An air piston runs in a 15 mm tube. Its middle is a stack of magnets and steel discs, 14 mm across, on an M4 rod that sticks out 6.5 mm at each side. Design the piece that closes the stack; both sides should use the same one, 10,000 a year.

Take the stack's face as datum. The piece must carry:
- a plastic guide ring next to the stack, 12 mm bore, 14.8 mm outside, 5 mm long;
- a piston seal for a groove 11 mm across and 2.2 mm wide. Only one side will be fitted with it.

At the end of the stroke the tube's end wall is 26.6 mm from the datum on one side, 26.9 mm on the other. If the magnets slip and snap back, the piston must be caught within 4 mm. Air enters through that wall, partly near the axis, and must reach the whole piston. Thrust is 124 N. The piece is tightened with a spanner.

The catch sets the length. At 23.5 mm the nose stands 3.1 or 3.4 mm off the end wall, inside the 4 mm allowed. The nose is only 9 mm across, so air spreads round it to the full piston face.

From the stack outward come an 11.9 mm seat, 5.2 mm long, on which the guide ring sits loosely, then a 1.5 mm land, the 11 x 2.2 mm seal groove and a second land. The lands are 14.3 mm across. They hold ring and seal but stay 0.35 mm off the tube, so only plastic and rubber touch it. Every piece has the groove, so one part serves both sides.

The M4 thread is 8 mm deep and takes the rod's 6.5 mm. Two flats on the nose, 7 mm apart, take the spanner.

I turn it from 6061-T6, which is light and non-magnetic. Seat, groove and thread are cut in one chucking, to keep the piston straight.

The model, in FreeCAD:

```python
"""Piston end. z = 0 squeezes the magnet stack. Both ends have the groove; the seal goes in either."""

from math import radians, tan
import FreeCAD as App
import Part
from FreeCAD import Vector

LEAD_IN = 0.5
EDGE = 0.3
DRILL_POINT = 140
TAP_DRILL = {3: 2.5, 4: 3.3, 5: 4.2, 6: 5, 8: 7}
MOUTH = 0.2
ROD_THREAD = 4
PISTON_D, PISTON_END_L, PISTON_LAND = 14.3, 23.5, 1.5
PISTON_TAP_DEPTH, PISTON_DRILL_DEPTH = 8, 10.5
WEAR_SEAT_D = 11.9
WEAR_SEAT_L = 5.2
SEAL_GROOVE_D, SEAL_GROOVE_W = 11, 2.2
NOSE_D, NOSE_AF, FLAT_L = 9, 7, 3.5
SEAL_GROOVE_AT = WEAR_SEAT_L + PISTON_LAND
NOSE_AT = SEAL_GROOVE_AT + SEAL_GROOVE_W + PISTON_LAND


def point_length(d):
    return d / 2 / tan(radians(DRILL_POINT / 2))


def revolved(points):
    """A round piece about the z axis, from the (radius, z) corners of half its section."""
    corners = [Vector(radius, 0, z) for radius, z in points]
    section = Part.Face(Part.makePolygon(corners + corners[:1]))
    return section.revolve(Vector(0, 0, 0), Vector(0, 0, 1), 360)


def tapped(thread, depth, drill_depth):
    """A thread with a chamfered mouth at z = 0, and the tap drill's blind hole beyond it."""
    major, drill = thread / 2, TAP_DRILL[thread] / 2
    return revolved([
        (0, 0), (major + MOUTH, 0), (major, MOUTH), (major, depth),
        (drill, depth), (drill, drill_depth), (0, drill_depth + point_length(2 * drill)),
    ])


r, groove = PISTON_D / 2, SEAL_GROOVE_D / 2
end = revolved([
    (0, 0), (WEAR_SEAT_D / 2 - EDGE, 0), (WEAR_SEAT_D / 2, EDGE), (WEAR_SEAT_D / 2, WEAR_SEAT_L),
    (r, WEAR_SEAT_L), (r, SEAL_GROOVE_AT), (groove, SEAL_GROOVE_AT),
    (groove, SEAL_GROOVE_AT + SEAL_GROOVE_W), (r, SEAL_GROOVE_AT + SEAL_GROOVE_W),
    (r, NOSE_AT - LEAD_IN), (r - LEAD_IN, NOSE_AT), (NOSE_D / 2, NOSE_AT),
    (NOSE_D / 2, PISTON_END_L - LEAD_IN), (NOSE_D / 2 - LEAD_IN, PISTON_END_L), (0, PISTON_END_L),
])
end = end.cut(tapped(ROD_THREAD, PISTON_TAP_DEPTH, PISTON_DRILL_DEPTH))
for x in (-NOSE_AF / 2 - NOSE_D, NOSE_AF / 2):
    end = end.cut(Part.makeBox(NOSE_D, NOSE_D, FLAT_L, Vector(x, -NOSE_D / 2, PISTON_END_L - FLAT_L)))

result = end
Part.show(result)
```
